- Carries a pinion's bearing sleeve and an idler's stud in a robot wrist, and swings about the pinion to set the idler's mesh with a large wheel.
- Datum: pinion axis; x points to the wheel's axis, 72 mm away.
- Sleeve: 23 mm, pressed in at (0, 0). Stud: 13 mm, pressed in at (12.95, 25.53).
- Housing: a round recess of radius 48 with a flat seat from radius 38.75 outwards. Solid metal blocks it within about 30° of x.
- Eight M4 threads in the seat at radius 43.5: 105°, 130°, 155°, then 205° to 305° in steps of 25°.
- The idler's teeth start 6.4 mm above the seat.
- The wheel is 93.5 mm over its teeth, which start 6 mm above the seat.
- Adjustment: 0.3 mm each way at the idler.
- Peak torque at the wheel: 80 N m, or 1.75 kN at each mesh.
- Runs in oil.
- Two per robot, 3,000 a year.

The pinion's shaft has its other bearing in the housing, so the plate must turn truly about the pinion, or the pinion would lean. So its rim is the bearing: ground to radius 47.98 in the recess of 48. A V-shaped gap of 45° each side of x clears the solid metal with room to swing. It runs in to 20 mm from the pinion, because the wheel's teeth start level with the plate's top; they clear its edge by 1.4 mm, or 1 mm at full swing.

It is 6 mm thick, which leaves 0.4 mm under the idler's teeth and gives both pressed pieces a good grip. The M4 screws pass through 5 mm holes. That slack of 0.5 mm at radius 43.5 is 0.3 mm at the idler, as asked. Two 5 mm holes take a pin spanner.

Friction alone holds the setting. I estimate that the eight screws hold to 84 N m at the wheel, little above the 80 N m peak, so this needs a test.

C45 is laser-cut with stock on the rim, drilled and reamed in a jig, ground and blackened.

CAD program (CadQuery, mm):

```python
"""Sector plate. The origin is on the wheel's axis, at the height of the seat; the pinion's axis, the brief's datum, is at (-72, 0). z points away from the seat."""

import math
import cadquery as cq


class Gear:
    def __init__(self, module, teeth, shift, angle=20):
        self.module, self.teeth, self.shift, self.angle = module, teeth, shift, angle


def polar(r, angle, centre=(0, 0)):
    return centre[0] + r * math.cos(math.radians(angle)), centre[1] + r * math.sin(math.radians(angle))


def spacing(a, b, play=None):
    """The centre distance at which two spur gears have so much backlash."""
    angle = working = math.radians(a.angle)
    involute = math.tan(angle) - angle + (2 * math.tan(angle) * (a.shift + b.shift) - 2 * BACKLASH + (play or MESH_PLAY) / a.module) / (a.teeth + b.teeth)
    for _ in range(4):
        working -= (math.tan(working) - working - involute) / math.tan(working) ** 2
    return round(a.module * (a.teeth + b.teeth) / 2 * math.cos(angle) / math.cos(working), 3)


SLIP = 0.04  # spigots in their seats
BACKLASH = 0.04  # modules a gear
MESH_PLAY = 0.02  # to which the adjusters of axes 4 to 6 close a spur mesh, as drawn; the runout of both gears takes 0.013 of it at the tight spot
CROSS_PINION, IDLER, WRIST_WHEEL = Gear(1.25, 14, 0.3, 25), Gear(1.25, 31, 0, 25), Gear(1.25, 73, -0.1, 25)
CROSS_AT = (-72, 0)
IDLER_ANGLE = math.degrees(math.acos((CROSS_AT[0] ** 2 + spacing(CROSS_PINION, IDLER) ** 2 - spacing(IDLER, WRIST_WHEEL) ** 2) / (-2 * CROSS_AT[0] * spacing(CROSS_PINION, IDLER))))
IDLER_AT = polar(spacing(CROSS_PINION, IDLER), IDLER_ANGLE, CROSS_AT)
ECCENTRIC = 0.5
SECTOR_T = 6
SECTOR_R = 48
SECTOR_ANGLE = 45
SECTOR_SCREWS = [polar(43.5, a, CROSS_AT) for a in range(105, 306, 25) if a != 180]  # none at 180 degrees, where a bevel pinion lies under the seat
STUD_AT = (IDLER_AT[0] + ECCENTRIC, IDLER_AT[1])
STUD_FOOT = 13
BEARING_SLEEVE_D = 23


def sector_outline(rim=SECTOR_R - SLIP / 2):
    """Its ground rim fits the recess in the housing. A pin spanner swings it about the pinion to set the idler's mesh with the wheel; its screws then clamp it."""
    return (
        cq.Workplane("XY")
        .moveTo(*polar(rim, SECTOR_ANGLE, CROSS_AT))
        .threePointArc(polar(rim, 180, CROSS_AT), polar(rim, -SECTOR_ANGLE, CROSS_AT))
        .lineTo(*polar(20, 0, CROSS_AT))
        .close()
    )


result = (
    sector_outline()
    # bearing
    .pushPoints([CROSS_AT]).circle(BEARING_SLEEVE_D / 2)
    # stud
    .pushPoints([STUD_AT]).circle(STUD_FOOT / 2)
    # spanner
    .pushPoints([polar(28, a, CROSS_AT) for a in (180, 280)]).circle(5 / 2)
    # screws
    .pushPoints(SECTOR_SCREWS).circle(5 / 2)  # wide, for a swing of 0.3 each way at the idler
    .extrude(SECTOR_T)
)
```
